- Job: tie together the feet of the two uprights in a driverless lift truck's frame, and carry the drive housing behind them.
- Datum: the floor, the truck's centreline and the uprights' rear faces. Each upright is 80 mm wide, from 505 to 585 mm off centre, and starts 50 mm above the floor.
- The housing, 900 mm wide, is welded to the beam's rear. Lugs for two tilt cylinders are welded on at 425 to 486 mm off centre.
- The drive wheel pushes up with 20 kN, on the centreline, 659 mm behind the datum face.
- Each tilt cylinder pushes rearward with a rated 28 kN, 320 mm above the floor.
- Room: 50 to 300 mm above the floor, 100 mm deep, and not past the uprights' outer faces.
- Indoor use; the frame is painted.
- 40 a year.

The drive wheel sits far behind the beam, so twist matters as much as bending. About the beam's middle it makes 20 kN × 0.62 m = 12.4 kN m, half of it to each upright. An open channel of 10 mm wall would see over 500 MPa in shear. A closed 80 × 200 × 10 mm tube sees 6.2 kN m / (2 × 13,300 mm² × 10 mm) = 23 MPa.

Bending between the uprights adds about 23 MPa. The cylinders' push twists the beam the other way, with 28 × 0.17 = 4.8 kN m each, close to the ends.

S355 tube is sawn to 1,160 mm. That leaves 5 mm at each end for a closing cap, flush with the uprights' outer faces. With both ends shut, the air inside needs a way out during welding, so one 8 mm vent goes through the underside at mid-length.

CAD program (build123d, mm):

```python
"""Cross beam, drawn about its own middle: X points to the rear, Y up, and its length runs along Z.

The middle lies on the truck's centreline, 40 mm behind the uprights' rear faces and 150 mm above the floor.
"""

from build123d import *

VENT_D = 8
LEG_Y = 645
LEG_W = 120
LEG_WALL = 10
LEG_R = 15
LEG_IN = LEG_Y - LEG_W / 2
BEAM_W, BEAM_H = 80, 200
SIDE = Plane.XZ.location
CUT = Mode.SUBTRACT


def span(size):
    return size if isinstance(size, tuple) else (-size / 2, size / 2)


def rod(d, z, place=Pos(), mode=Mode.ADD):
    """A cylinder along the Z of a place."""
    z0, z1 = span(z)
    with Locations(place * Pos(0, 0, (z0 + z1) / 2)):
        Cylinder(d / 2, z1 - z0, mode=mode)


def hollow_section(w, h, wall, r):
    RectangleRounded(w, h, r)
    RectangleRounded(w - 2 * wall, h - 2 * wall, r - wall, mode=CUT)


with BuildPart() as beam:
    with BuildSketch():
        hollow_section(BEAM_W, BEAM_H, LEG_WALL, LEG_R)
    extrude(amount=LEG_IN - 5, both=True)
    rod(VENT_D, (0, BEAM_H), SIDE, CUT)  # vent

result = beam.part
```
